We need the earthed barrier between a 10 kV breaker's mechanism and its three poles. Datum: mounting face z = 0, case front y = 0, middle pole x = 0. The case is 588 wide.

The poles stand at x = 0 and ±210, y = 315, on a level at z = 76. Each takes four M10 from below at ±54 x ±35, needs a 90 mm passage for its rod, and pushes up with 2,430 N. Shims under the feet vary by up to 3 mm. One more M10 stays each pole to a face at y = 166, z = 380. Above z = 230, keep 60 mm away from the cylinders, whose fronts are at y = 236. Below that the mechanism needs depth, back to about y = 215 at the shelf.

A terminal rail sits on top at z = 442, and the rear edge closes down to a base at z = 8. Three springs pull 430 N each on brackets near y = 180, z = 170. Indoor use, 1,200 a year.

The rail is held by three M4 tapped in the roof, at x = -30, 106 and 242, y = 35. An interlock bar runs above the roof at y = 92, on lugs at x = -282, -120 and 254, each with two M4 from below. Its link needs a slot of 4.5 x 34 from x = 49.5, y = 89, and its push rod an 11 mm post, welded in at x = -69, y = 78. The wires leave by a grommet in a 30 mm hole at x = -113, y = 128, and are tied to the roof at x = 25 and 80, y = 140. An M12 earthing boss, 20 mm across, is welded into the rear apron at x = 105, z = 40. Under each pole two lugs, at y = 242 to 272, tie the shelf to the base.

One sheet can do all of this: roof, back, slope, pole shelf and rear apron, with four folds and no seam facing the live side. I take 4 mm S235, laser cut, folded to an inside radius of 4, and powder coated after it is welded into the case.

The back stands at y = 166 down to z = 230, 70 mm from the cylinders. From there it slopes out to y = 224 at the shelf, which gives the mechanism 58 mm more depth where it needs it.

Every hole is cut in the flat or drilled. The poles get 90 mm openings and 11 mm holes for their M10 screws. The stay holes are slots, 11 wide and 3 mm longer than that, so the stays can follow the shims under the feet. The slope has six 8.7 mm holes for M6 clinch nuts, two to each spring bracket, because nobody can hold a nut behind it once the poles are on.

The model, in build123d:

```python
"""Hood. Roof, back, pole shelf and rear apron in one sheet."""

import math
from build123d import *

REAR = (0, 1, 0)


def polar(radius, angle):
    return Vector(radius, 0).rotate(Axis.Z, angle)


def heading(way):
    return math.degrees(math.atan2(way.Y, way.X))


PLATE, BEND = 4, 4
WIDTH = 588
ROOF = 442
PAD = 4
FLOOR = PAD + PLATE
BACK, KINK, SHELF_FRONT, SHELF, DEPTH = 166, 230, 224, 76, 427  # depths; KINK and SHELF are heights
HOOD = [(0, ROOF), (BACK, ROOF), (BACK, KINK), (SHELF_FRONT, SHELF), (DEPTH, SHELF), (DEPTH, FLOOR)]
LOOM_EXIT = (-113, 128)
ROOF_GROMMET = (30, 26)
TIES_ROOF = [Vector(140, 25), Vector(140, 80)]  # y and x of two bridges for cable ties
EARTH_AT = (105, 40)  # x and z on the rear apron
CLINCH_NUTS = {5: (6.4, 8.7, 2), 6: (8.7, 11, 4)}  # hole, across, high
POLE_PITCH, POLE_Y = 210, 315
POLE_X = (-POLE_PITCH, 0, POLE_PITCH)
FOOT_SHIM = (25, 11, 1.5)  # side, slot, thickness: slotted packs under the feet set gap and wipe from outside, with the pole in place
FOOT_SCREWS = [(x, y) for x in (-54, 54) for y in (-35, 35)]
STAY_Z = 380
SLOPE = heading(Vector(SHELF_FRONT - BACK, SHELF - KINK))
HOOK_BRACKET = Vector(BACK, KINK) + polar(58, SLOPE) + polar(PLATE, SLOPE - 90)
HOOK_SCREWS = (10, 25)
BAR = Vector(92, 483)
BAR_LUGS = [(-282, 1), (-120, -1), (254, -1)]
BAR_LUG_SCREWS = [(15, -9), (15, 9)]
PUSH_ROD = (-69, 78)
ROD_POST_D = 11
BLOCK_SLOT = ((49.5, 54), (89, 123))
RAIL_Y = 35
RAIL_SCREW_X = (-30, 106, 242)


def facing(point, way):
    """The place of a screw whose head looks that way."""
    return Location(Plane(tuple(point), z_dir=tuple(way)))


def spot(x, at):
    return [x, at.X, at.Y]


def beside(points, offset):
    """The corners of a line that runs at this distance to the right of the given one."""
    points = [Vector(p) for p in points]
    normals = [polar(1, heading(b - a) - 90) for a, b in zip(points, points[1:])]
    return [p + (m + n) * (offset / (1 + m.dot(n))) for p, m, n in zip(points, normals[:1] + normals, normals + normals[-1:])]


def folded(points, thickness, radius):
    """The section of bent sheet that lies to the right of the line through these points."""
    near, far = beside(points, 0), beside(points, thickness)
    with BuildSketch() as section:
        Polygon(*far, *near[::-1], align=None)
        for k in range(1, len(near) - 1):
            turns_left = (near[k] - near[k - 1]).cross(near[k + 1] - near[k]).Z > 0
            for corner, inside in ((near[k], turns_left), (far[k], not turns_left)):
                fillet(section.vertices().sort_by_distance(corner)[0], radius if inside else radius + thickness)
    return section.sketch


def block(x, y, z):
    """A box between these limits."""
    return Solid.make_box(x[1] - x[0], y[1] - y[0], z[1] - z[0], Plane((x[0], y[0], z[0])))


def on_slope(x, up, off=0):
    """A place on the inside of the sloping back, so far up from the bend of a spring bracket."""
    inward = polar(1, SLOPE - 90)
    return facing(spot(x, HOOK_BRACKET - polar(up, SLOPE) + inward * off), spot(0, inward))


def bridges(points):
    return [(p + Vector(side * 5, 0), 5.5) for p in points for side in (-1, 1)]


with BuildPart() as hood:
    with BuildSketch(Plane.YZ):
        add(folded(HOOD, PLATE, BEND))
    extrude(amount=WIDTH / 2, both=True)
    with BuildSketch(Plane.XY.offset(ROOF)):
        with Locations(LOOM_EXIT):
            Circle(ROOF_GROMMET[0] / 2)
        with Locations(PUSH_ROD):
            Circle(ROD_POST_D / 2 + 0.1)
        for p, d in bridges(TIES_ROOF):
            with Locations((p.Y, p.X)):
                Circle(d / 2)
        with Locations(*[(x, RAIL_Y) for x in RAIL_SCREW_X]):
            Circle(2)  # M4, tapped: cut 3.3
        with Locations(*[(x + way * u, BAR.X + v) for x, way in BAR_LUGS for u, v in BAR_LUG_SCREWS]):
            Circle(2.25)
    with BuildSketch(Plane.XY.offset(SHELF)):
        with Locations(*[(x, POLE_Y) for x in POLE_X]):
            Circle(45)
            with Locations(*FOOT_SCREWS):
                Circle(5.5)
    extrude(amount=-PLATE, mode=Mode.SUBTRACT)
    with BuildSketch(Plane.XZ.offset(-BACK)):
        with Locations(*[(x, STAY_Z) for x in POLE_X]):
            SlotCenterToCenter(2 * FOOT_SHIM[2], 11, rotation=90)  # the stays follow the shims
    extrude(amount=PLATE, mode=Mode.SUBTRACT)
    add(block(*BLOCK_SLOT, (ROOF - PLATE, ROOF)), mode=Mode.SUBTRACT)
    with Locations(facing((EARTH_AT[0], DEPTH, EARTH_AT[1]), REAR)):
        Hole(10.1, PLATE)
    with Locations(*[on_slope(x, up) for x in POLE_X for up in HOOK_SCREWS]):
        Hole(CLINCH_NUTS[6][0] / 2, PLATE + 1)

result = hood.part
```
